- Shows the name and size of a lathe tool post on one of its plain sides.
- The side is flat steel, 64.8 mm wide and 67 mm high. Datum: the side's vertical centreline, 48.7 mm above the base.
- Two drive screws hold the plate, on a level line through the datum, 16.8 mm to each side. Their shanks are 2 mm, with ridges 2.05 mm across; their heads are 3.6 mm.
- No load except wiping and the odd knock from a tool.
- Coolant, oil and chips; hands pass close by, so no sharp edges or corners.
- 2,000 a year.

A flat plate that carries no load needs only to resist coolant and lie flat. I cut it by laser from 0.5 mm 5052-H32 aluminium sheet, which needs no tool of its own at 2,000 a year, and tumble it to take the burr off the edges.

It measures 38.5 x 19.5 mm, well inside the steel face. Between the screw heads, 30 mm stays free for the lettering. A blank plate would show neither the post's name nor its size, so TOOL POST and, below it, BXA are engraved there by laser, 0.1 mm deep, after tumbling and before the plate goes on. A light last pass clears the melt from the edges of the letters. They stand 4.4 mm high in 0.4 mm strokes, and the longer line takes 26.4 mm of the 30 mm.

The two holes are 2.4 mm at 33.6 mm pitch. They clear the screws' 2.05 mm ridges, so the screws bite in the steel and not in the plate, and the 3.6 mm heads still cover them. Each hole keeps 1.25 mm of metal to the plate's end. The corners are rounded to 0.5 mm.

CAD program (FreeCAD, mm):

```python
"""Nameplate."""

import FreeCAD as App
import Part
from FreeCAD import Vector

PLATE_W = 38.5
PLATE_H = 19.5
PLATE_T = 0.5
PLATE_R = 0.5
RIVET_PITCH = 33.6
PLATE_HOLE = 2.4
ENGRAVING = 0.1  # depth of the lettering
STROKE_W = 0.4
LETTER_W = 2
LETTER_PITCH = 3
LINES = (("TOOL POST", 1.5), ("BXA", -5.5))  # name and size, each with the height of its foot
# Middle lines of the strokes
LETTERS = {
    " ": [],
    "A": [[(0, 0), (1, 4), (2, 0)], [(0.4, 1), (1.6, 1)]],
    "B": [[(0, 0), (0, 4), (1.5, 4), (1.5, 2)], [(0, 2), (2, 2), (2, 0), (0, 0)]],
    "L": [[(0, 4), (0, 0), (2, 0)]],
    "O": [[(0, 0), (0, 4), (2, 4), (2, 0), (0, 0)]],
    "P": [[(0, 0), (0, 4), (2, 4), (2, 2), (0, 2)]],
    "S": [[(2, 4), (0, 4), (0, 2), (2, 2), (2, 0), (0, 0)]],
    "T": [[(0, 4), (2, 4)], [(1, 4), (1, 0)]],
    "X": [[(0, 0), (2, 4)], [(0, 4), (2, 0)]],
}

plate = Part.makeBox(PLATE_W, PLATE_H, PLATE_T, Vector(-PLATE_W / 2, -PLATE_H / 2, 0))
corners = [
    e
    for e in plate.Edges
    if abs(e.Vertexes[0].Z - e.Vertexes[1].Z) > PLATE_T / 2
]
plate = plate.makeFillet(PLATE_R, corners)

for x in (-RIVET_PITCH / 2, RIVET_PITCH / 2):
    plate = plate.cut(Part.makeCylinder(PLATE_HOLE / 2, PLATE_T + 2, Vector(x, 0, -1)))

# Engrave the lettering in the outer face, each line centred
for text, foot in LINES:
    start = -((len(text) - 1) * LETTER_PITCH + LETTER_W) / 2
    for i, letter in enumerate(text):
        origin = Vector(start + i * LETTER_PITCH, foot, PLATE_T - ENGRAVING)
        for run in LETTERS[letter]:
            points = [origin + Vector(x, y, 0) for x, y in run]
            for a, b in zip(points, points[1:]):
                along = (b - a) * (STROKE_W / 2 / (b - a).Length)
                across = Vector(-along.y, along.x, 0)
                rim = [a - along - across, b + along - across, b + along + across, a - along + across]
                stroke = Part.Face(Part.makePolygon(rim + rim[:1]))
                plate = plate.cut(stroke.extrude(Vector(0, 0, 1)))

result = plate
Part.show(result)
```
